- Job: keep sixteen neighbouring infrared beams apart, and stop light that glances off the walls from leaving beside the beam.
- Datum: front face of a 0.2 mm aperture plate, centre. Apertures of 0.9 mm lie every 10 mm, y −75 to 75.
- A flat mask closes the top 14.2 mm above, with openings of 6 mm (x) × 2.8 mm (y) over the apertures.
- Side walls: 10.2 mm apart at the plate, 10.45 mm at the mask.
- Pins of 1.5 mm stand 1.6 mm out of the plate at y 0 and ±50.
- For location, the floor under the plate has 1.7 mm holes, 2 mm deep, at y ±20, reached through 2.2 mm holes in the plate.
- Another module starts at y ±80; nothing may pass that.
- −10 to 55 °C, no load. 20,000 needed yearly.

A ladder of sixteen chambers does the job in one black ABS moulding. Each chamber is 7.4 × 7 mm at its ends, which leaves 3 mm of web between beams and about 1.3 mm at the sides.

Smooth walls still mirror light at grazing angles, so a vane crosses each chamber 7 mm above the plate. Its opening is 3.8 × 3.2 mm. The widest useful ray there is about 3.4 × 1.8 mm, so the beam passes untouched. The opening flares at 30° through the vane's 1 mm, which leaves a sharp edge with little surface to reflect.

The tool's cores enter from both faces and meet at the vanes, with 0.5° draft. Outside, the body tapers with the trough and has about 0.12 mm clearance a side.

Two pointed 1.5 mm pins locate it, and pockets 2 mm deep clear the plate's pins. These open three webs over a 3 mm width, half of it filled by the pin. The ladder is 159 mm long and gated on an end face, where 0.5 mm is free for the gate's stub.

CAD program (CadQuery, mm):

```python
"""Separator. A ladder of dark chambers, one a beam; a sharp-edged vane halfway down stops what the walls mirror. Its front face is z = 0."""

import cadquery as cq

DRAFT = 1
RIB_DRAFT = 0.5
PITCH = 10
BEAMS = 16
MODULE_L = PITCH * BEAMS
STRIP_R = 1
BEAM_SPOTS = [(0, (i - (BEAMS - 1) / 2) * PITCH) for i in range(BEAMS)]
TROUGH_W = 10.2
SEPARATOR_H = 14.2
SEPARATOR_L = MODULE_L - 1  # the vestige of the gate on its end stays within the module's length
CHAMBER = (7.4, 7)
VANE_OPENING, VANE_Z, VANE_T, VANE_BEVEL = (3.8, 3.2), 7, 1, 30
PINS, SEPARATOR_PINS = [(0, -50), (0, 0), (0, 50)], [(0, -20), (0, 20)]
PIN_D = 1.5
PIN_L = 1.8


def rounded_rect(width, height, radius):
    return cq.Sketch().rect(width, height).vertices().fillet(radius)


back = cq.Workplane("XY", origin=(0, 0, -SEPARATOR_H))

separator = (
    cq.Workplane("XY")
    .placeSketch(rounded_rect(TROUGH_W, SEPARATOR_L, STRIP_R))
    .extrude(-SEPARATOR_H, taper=RIB_DRAFT)
)

for face, depth in ((cq.Workplane("XY"), VANE_Z + VANE_T - SEPARATOR_H), (back, VANE_Z)):
    chambers = (
        face.pushPoints(BEAM_SPOTS)
        .placeSketch(rounded_rect(*CHAMBER, 0.8))
        .extrude(depth, taper=RIB_DRAFT, combine=False)
    )
    separator = separator.cut(chambers)

vane_openings = (
    cq.Workplane("XY", origin=(0, 0, VANE_Z - SEPARATOR_H))
    .pushPoints(BEAM_SPOTS)
    .placeSketch(rounded_rect(*VANE_OPENING, 0.5))
    .extrude(VANE_T, taper=-VANE_BEVEL, combine=False)
)
separator = separator.cut(vane_openings)

# room for the aperture plate's pins
pin_room = (
    back.pushPoints(PINS)
    .rect(2 * PIN_D, PITCH / 2)
    .extrude(PIN_L + 0.2, taper=DRAFT, combine=False)
)
separator = separator.cut(pin_room)

pointed_pins = (
    cq.Workplane("XY", origin=(0, 0, -SEPARATOR_H))
    .pushPoints(SEPARATOR_PINS)
    .circle(PIN_D / 2)
    .extrude(-PIN_L)
    .faces("<Z")
    .edges()
    .chamfer(0.4)
)
separator = separator.union(pointed_pins)

result = separator
```
